We need the floor of a 35 kg benchtop centrifuge. Everything stands on it, and cooling air rises through its middle. Datum: spindle axis, x rearward, y left.

M6 from below: posts (±138.5, ±116.2); motor mounts (−82, 0), (41, ±71). M6 feet underneath: (−164 and 177, ±166). M5 strut bolts, upward: (96 and 124, 148). M4 from below: lock (−180, ±54), tray (−100 and 135, ±165). M4 earths: (150, 85), (100, 100). M3: resistor (±77, −130), fan (−173 and −151, −144), baffle (155 and 172, −116), fascia (−192, ±25), board pillars (75 and 175, −96 and 68). Spills arrive near (160, ±150) and must drain.

Housing sides, outer faces y ±180, 1.5 thick, drop past the plate's edge from x −144 to 142 and end above it elsewhere. Room: x −202 to 200, y ±185. 3,000 a year.

Nearly all of this is a hole pattern, so I make it one flat laser-cut plate of DC01 steel without bends. At 3.04 mm it takes M3 threads directly, six turns deep, and the resistor, fan, baffle and fascia screws need no nuts.

Feet, strut bolts, earths, tray and board pillars get plain holes of 4 to 6 mm for pressed-in studs, nuts and standoffs, so nobody has to hold a nut inside the machine. The posts get 7.5 mm holes for their M6 screws.

The plate is 364 mm wide, but between the housing's lowered sides it steps in to 356 mm. Those sides have their inner faces at 178.5 mm, so they pass the edge with 0.5 mm to spare. A 70 mm hole in the middle lets the air up, and two 8 mm holes drain the spills. The plate is powder coated, with the earth pads masked.

CAD program (OpenSCAD, mm):

```openscad
// Base.

$fn = 96;

PLATE = 3.04;
HEAVY = 4.76;
CLEAR_6 = 6.6;
CLINCH_4 = 5.4;  // hole of a clinch nut
BASE_X = [-200, 193];
BASE_HALF = 182;
NOTCH_X = [-144, 142];
NOTCH_Y = 178;
FEET = [for (x = [-164, 177], y = [-166, 166]) [x, y]];
TRAY_SCREWS = [for (x = [-100, 135], y = [-165, 165]) [x, y]];
AIR_HOLE = 70;
DRAINS = [[160, -150], [160, 150]];
VENT_AT = [-148, 76];
FRONT_SCREWS = [[-192, -25], [-192, 25]];
RING_R = 168;
POST_D = 16;
POST_ANGLE = 40;
POST_R = RING_R + HEAVY + POST_D / 2;
POSTS = [for (i = [-1, 1], j = [-1, 1]) [i * POST_R * cos(POST_ANGLE), j * POST_R * sin(POST_ANGLE)]];
STRUT_Y = 156;
STRUT_FOOT = 110;
STRUT_EYE = 9;
LUG_PITCH = 28;
LUG_Y = STRUT_Y + STRUT_EYE / 2 + 0.5;
LUG_SCREW_Y = LUG_Y - 13;
LUG_STUDS = [for (s = [-1, 1]) [STRUT_FOOT + s * LUG_PITCH / 2, LUG_SCREW_Y]];
MOUNT_R = 82;
MOUNTS = [for (a = [60, 180, 300]) [MOUNT_R * cos(a), MOUNT_R * sin(a)]];
LOCK_SCREWS = [for (y = [-54, 54]) [-180, y]];
POWER_AT = [125, -14];
POWER_SCREWS = [for (x = [-50, 50], y = [-82, 82]) [x, y]];
STANDOFFS = [for (p = POWER_SCREWS) POWER_AT + p];
FAN_Y = -172;
FAN_FEET = [for (x = [-25, -3]) [VENT_AT[0] + x, FAN_Y + 28]];
RESISTOR_AT = [0, -130];
RESISTOR_HOLES = [[-77, 0], [77, 0]];
BAFFLE_SCREWS = [[155, -116], [172, -116]];
BASE_EARTHS = [[150, 85], [100, 100]];
RESISTOR_SCREWS = [for (p = RESISTOR_HOLES) RESISTOR_AT + p];

// A half outline, closed by its mirror image in the second coordinate.
function mirrored(points) = concat(
    points,
    [for (i = [len(points) - 1 : -1 : 0]) [points[i][0], -points[i][1]]]
);

// Round holes of one diameter, in the outline of the plate.
module holes(places, d) {
    for (p = places)
        translate(p) circle(d = d);
}

module outline() {
    front = BASE_X[0];
    rear = BASE_X[1];
    start = NOTCH_X[0];
    end = NOTCH_X[1];
    step = BASE_HALF - NOTCH_Y;
    polygon(mirrored([
        [front, BASE_HALF],
        [start - 2 - step, BASE_HALF],
        [start - 2, NOTCH_Y],
        [end + 2, NOTCH_Y],
        [end + 2 + step, BASE_HALF],
        [rear - 5, BASE_HALF],
        [rear, BASE_HALF - 5]
    ]));
}

module base() {
    linear_extrude(height = PLATE)
        difference() {
            outline();
            circle(d = AIR_HOLE);
            holes(POSTS, 7.5);
            holes(MOUNTS, CLEAR_6);
            holes(LOCK_SCREWS, 5.5);
            holes(TRAY_SCREWS, CLINCH_4);
            holes(STANDOFFS, 4.2);
            holes(DRAINS, 8);
            holes(concat(RESISTOR_SCREWS, FAN_FEET, BAFFLE_SCREWS, FRONT_SCREWS), 3);
            holes(FEET, 6);
            holes(LUG_STUDS, 5);
            holes(BASE_EARTHS, 4);
        }
}

base();
```
